Two-bladed rotors lift a 34 kg drone. Design the blade for those that turn anticlockwise, seen from above.

- Each blade swings on a vertical 8 mm dowel, 36 mm from the rotor's axis, so that it can fold back for transport. Spinning pulls it straight.
- Between two plastic washers there is 6.4 mm of height for its root.
- An 8 mm spacer stands 15 mm from the dowel, toward the axis. The root must turn past it.
- Neighbouring rotor axes are 814 mm apart, and their discs must not meet.
- A pair should lift 56 N for no more than 2.4 N m, and nearly 150 N at 4,000 rpm for no more than 6 N m.
- Grass, grit, rain and sun. Students break blades often, so spares must be cheap.
- 18,000 a year, before spares.

Cheap spares in a twisted shape mean injection moulding, in glass-filled nylon. The tip is 345 mm from the dowel, which makes a 762 mm disc and leaves 52 mm to the next one.

The root is a disc 21 mm across and 6.2 mm thick; it turns past the spacer with 0.5 mm to spare. Seen from above, the blade widens to 47.5 mm at 68 mm out and narrows to 15 mm at the tip. Pitch falls from 19° to 8.5°, because the tip meets the air faster. The trailing edge is 1 mm thick, so that it fills.

At 4,000 rpm an estimated 51 g, centred 168 mm from the axis, pulls 0.051 × 0.168 × 419² = 1.5 kN: 30 MPa of pressure between dowel and eye. Held stiff, the root would see 75 N × 0.22 m = 16.5 N m, too much for it. The same pull straightens the blade and relieves most of that; a spin test must confirm it.

The part in CadQuery (millimetres):

```python
"""Blade CCW."""

import math
import cadquery as cq

BLADE_ROOT_R = 10.5
BLADE_ROOT_T = 6.2
BLADE_EYE = 8.1
BLADE_LAND = 1  # at the trailing edge
BLADE_ROWS = (
    (2, 9.5, -9.5, 6, 0, 0), (11, 10, -11, 6, 1.5, 0), (24, 11.5, -15.5, 6, 8, 1.5), (42, 13.5, -25, 5.6, 16, 4), (68, 15, -32.5, 4.9, 19, 6), (98, 15, -32, 4.4, 18.5, 6),
    (134, 15, -29.5, 4, 16.5, 6), (170, 15, -27, 3.6, 14, 6), (206, 15, -24.5, 3.2, 12.5, 6), (242, 14.5, -21, 2.8, 11, 6),
    (276, 13.5, -17.5, 2.5, 10, 6), (306, 11.5, -14, 2.2, 9.5, 6), (329, 9.5, -10.5, 2, 9, 6), (345, 7, -8, 1.8, 8.5, 6),
)


def tan(degrees):
    return math.tan(math.radians(degrees))


def aerofoil(x, lead, trail, thick, pitch, camber):
    """One section of the blade: arched, round at the nose, with a land at the tail."""
    shape, arch = ((0.025, 0.42), (0.1, 0.78), (0.3, 1), (0.55, 0.82), (0.8, 0.42), (1, 0)), (lead - trail) * camber / 100

    def side(way):
        return [(y := lead + (trail - lead) * f, y * tan(pitch) + 4 * arch * f * (1 - f) + way * (BLADE_LAND + h * (thick - BLADE_LAND)) / 2) for f, h in shape]

    points = [*side(1)[::-1], (lead, lead * tan(pitch)), *side(-1)]
    return cq.Workplane("YZ", origin=(x, 0, 0)).spline(points).close().val()


def blade_form():
    """The aerofoil grows out of the round root at its full thickness. Blades are weighed and fitted in pairs, and each rotor is balanced"""
    blade = cq.Solid.makeLoft([aerofoil(*row) for row in BLADE_ROWS])
    return (
        cq.Workplane("XY")
        .circle(BLADE_ROOT_R)
        .extrude(BLADE_ROOT_T / 2, both=True, taper=2)
        .union(cq.Workplane(obj=blade))
        .cut(cq.Workplane("XY").cylinder(BLADE_ROOT_T, BLADE_EYE / 2))
    )


result = blade_form()
```
